Design the insulating body of a battery's service plug. Datum: centre of the lever's pivot axis, which runs along x; z up, mm.

- Socket well: 24.4 (x) by 21.4 (y) at its mouth, z -8; its walls lean in by 0.5° down to the floor at z -28. The body rests on that floor.
- Copper link, to be held for good: a U of strip 16 wide. Its crosspiece lies from z -26.5 to -25, its two blades leave downward at x ±7. Clips hold them with about 18 N.
- Lever: turns on a 4 mm pin 36 long; its cheeks stand 15 either side. It swings 90° from the front (-y) up over the top, and then stops on a top face at z 6. A rib across it sweeps past the front upper edge 10.61 from the axis.

A hand may load the lever with 75 N. Up to 235 V, must not feed a fire. 200,000 a year.

The link must never come loose, so the body is moulded round it in flame-retardant PBT with glass. About 1.5 mm of plastic lies under the crosspiece and as much above it.

The block, 24 x 21 mm at its top, narrows downwards by 0.5° a side as the well does, and is 0.3 mm clear of it on each side, with a 1 mm chamfer to lead it in. It runs from z -28 to the lever's stop at z 6. Solid, it would sink and cool slowly, so two pockets from the top leave a 2 mm web between them and side walls of 2.6 mm.

The front upper edge has a radius of 6. A square corner would stand 12.1 mm from the axis and block the lever's rib. A radius of 5 would still reach 10.59 and leave the rib barely 0.02 mm, less than mouldings vary, so the lever might rub there. The radius of 6 brings the edge to 10.5 and leaves about 0.1 mm.

Bosses 8 mm across reach out to 14.8 mm on each side. They centre the lever and support the pin close to its cheeks. The bore is 3.97 mm, a light press on the pin. Slides form bosses and bore.

The model, in FreeCAD:

```python
"""Plug body."""

import math

import FreeCAD as App
import Part
from FreeCAD import Vector

SIDES = (-1, 1)
FINE_DRAFT = 0.5
LIGHT_PRESS = 0.03
PLUG_HALF_X, PLUG_HALF_Y, PLUG_TOP, PLUG_BOTTOM, PLUG_NOSE = 12, 10.5, 6, -28, 6
BLADE_X = 7
BLADE_W = 16
BLADE_T = 1.52
BLADE_TIP = -42
LINK_Z = PLUG_BOTTOM + 1.5
PIVOT_D = 4
CHEEK_X = 15.3


def about(u, v, width, length, radius, z):
    """A level rectangular wire with round corners, centred on (u, v)."""
    arcs = []
    for i, j, start in ((1, 1, 0), (-1, 1, 90), (-1, -1, 180), (1, -1, 270)):
        centre = Vector(u + i * (width / 2 - radius), v + j * (length / 2 - radius), z)
        circle = Part.Circle(centre, Vector(0, 0, 1), radius)
        arcs.append(Part.ArcOfCircle(circle, math.radians(start), math.radians(start + 90)).toShape())
    edges = []
    for arc, following in zip(arcs, arcs[1:] + arcs[:1]):
        edges += [arc, Part.makeLine(arc.valueAt(arc.LastParameter), following.valueAt(following.FirstParameter))]
    return Part.Wire(edges)


def drafted(u, v, width, length, radius, top, bottom):
    """A block with round corners that narrows downwards from its top."""
    inset = (top - bottom) * math.tan(math.radians(FINE_DRAFT))
    lower = about(u, v, width - 2 * inset, length - 2 * inset, radius - inset, bottom)
    upper = about(u, v, width, length, radius, top)
    return Part.makeLoft([lower, upper], True, True)


def arch(half, top, radius):
    """A block as wide as the blades, from their tips up to a top with two round edges."""
    block = Part.makeBox(2 * half, BLADE_W, top - BLADE_TIP, Vector(-half, -BLADE_W / 2, BLADE_TIP))
    edges = [e for e in block.Edges
             if abs(e.CenterOfMass.z - top) < 1e-3 and abs(abs(e.CenterOfMass.x) - half) < 1e-3]
    return block.makeFillet(radius, edges)


def make_plug_link():  # the clips' flared jaws lead its blades in
    inner = BLADE_X - BLADE_T / 2
    return arch(inner + BLADE_T, LINK_Z + BLADE_T, 2 * BLADE_T).cut(arch(inner, LINK_Z, BLADE_T))


def pin(diameter, half_length):
    """A cylinder on the pivot's axis."""
    return Part.makeCylinder(diameter / 2, 2 * half_length, Vector(-half_length, 0, 0), Vector(1, 0, 0))


plug = drafted(0, 0, 2 * PLUG_HALF_X, 2 * PLUG_HALF_Y, 2, PLUG_TOP, PLUG_BOTTOM)

nose = Part.makeBox(40, 20 + PLUG_HALF_Y, PLUG_TOP + 40, Vector(-20, -PLUG_HALF_Y, -40))
nose_edges = [e for e in nose.Edges
              if abs(e.CenterOfMass.y + PLUG_HALF_Y) < 1e-3 and abs(e.CenterOfMass.z - PLUG_TOP) < 1e-3]
plug = plug.common(nose.makeFillet(PLUG_NOSE, nose_edges)).removeSplitter()

plug = plug.makeChamfer(1, [e for e in plug.Edges if abs(e.CenterOfMass.z - PLUG_BOTTOM) < 1e-3])
plug = plug.fuse(pin(2 * PIVOT_D, CHEEK_X - 0.5)).removeSplitter()  # two bosses keep the lever on its pin
for s in SIDES:  # cored from the top
    plug = plug.cut(drafted(s * 5.2, 0.5, 8.4, 15, 1, PLUG_TOP, PLUG_BOTTOM + 4.5))
plug = plug.cut(pin(PIVOT_D - LIGHT_PRESS, 20))
plug = plug.cut(make_plug_link())

result = plug.removeSplitter()
Part.show(result)
```
